A unit of embossing pins stands on this screw, which sets its height by hand and takes a 3 kN blow downward 18 times a second. Measured down from the unit's underside, a steel beam with a 20.03 mm bore reaches from 13 to 85 mm; an M20 x 2 nut, 11 mm high, turns on top of the beam, and an 18 mm lock nut of the same thread tightens from below, while the unit travels 2 mm down and 0.5 mm up. The unit has a 14 mm bore, 15 mm deep with a 0.5 mm lead-in, and an M6 set screw enters it from behind at 7 mm up; the frame must still stand flat on its feet, 116 mm below the underside. We make ten a year for indoor machines.

The screw has three jobs along its length, so each gets its own diameter. A 13.97 mm spigot enters the unit. M20 x 2 threads at both ends meet the two nuts. Between them, a plain 19.97 mm shank runs in the beam's bore, so the threads don't do the guiding.

The shoulder carries the blow. Between its chamfer and the bore's lead-in, a ring from 15 to 17 mm remains: 3,000 / 50 = 60 MPa, which C45 takes without hardening.

The upper thread is 18 mm long and the lower 25 mm, enough for both nuts over the whole travel. Necks of 16.8 mm separate threads and shank and give the threading tool room to run out. The lower end stops 114 mm under the shoulder, so at the lowest setting it is just level with the feet.

A flat on the spigot, 1 mm deep, takes the set screw. The rest is turned and threaded from both ends, and then blackened.

The part in CadQuery (millimetres):

```python
"""Elevating screw. M20 x 2 at both ends, with a plain shank that runs in the beam. Origin: its shoulder."""

import cadquery as cq

NUT = {3: (5.5, 2.4), 4: (7, 3.2), 5: (8, 4.7), 8: (13, 6.8), 10: (16, 8.4), 12: (18, 10.8), 20: (30, 18)}  # across flats, height
LEAD_IN = 0.5
SLIP = 0.03
BEAM_Z = 883
THROAT_Z = 955
BASE_Z = 968
LIFT_D = 20
SPIGOT = (14, 14)
LIFT_Z = 854

LIFT_FLAT, LIFT_NECK = 1, 16.8
LIFT_STEPS = (BEAM_Z - NUT[20][1] - 3 - BASE_Z, BEAM_Z + 4 - BASE_Z, THROAT_Z - 5 - BASE_Z)

r, s, neck, c = LIFT_D / 2, (SPIGOT[0] - SLIP) / 2, LIFT_NECK / 2, 1.5
top, end, (low, lower, upper) = SPIGOT[1], LIFT_Z - BASE_Z, LIFT_STEPS
flat_y = SPIGOT[0] / 2 - LIFT_FLAT

screw = (
    cq.Workplane("XZ")
    .polyline([
        (0, end), (s - LEAD_IN, end), (s, end + LEAD_IN), (s, low), (r - c, low), (r, low + c), (r, lower),
        (neck, lower), (neck, lower + 5), (r - SLIP / 2, lower + 5),
        (r - SLIP / 2, upper - 5), (neck, upper - 5), (neck, upper), (r, upper),
        (r, -c), (r - c, 0), (s, 0), (s, top - LEAD_IN), (s - LEAD_IN, top), (0, top),
    ])
    .close()
    .revolve(360, (0, 0), (0, 1))
)
flat = (
    cq.Workplane("XY", origin=(0, flat_y, 2.5))
    .box(2 * s, s + 1 - flat_y, top - 2.5, centered=(True, False, False))
)

result = screw.cut(flat)
```
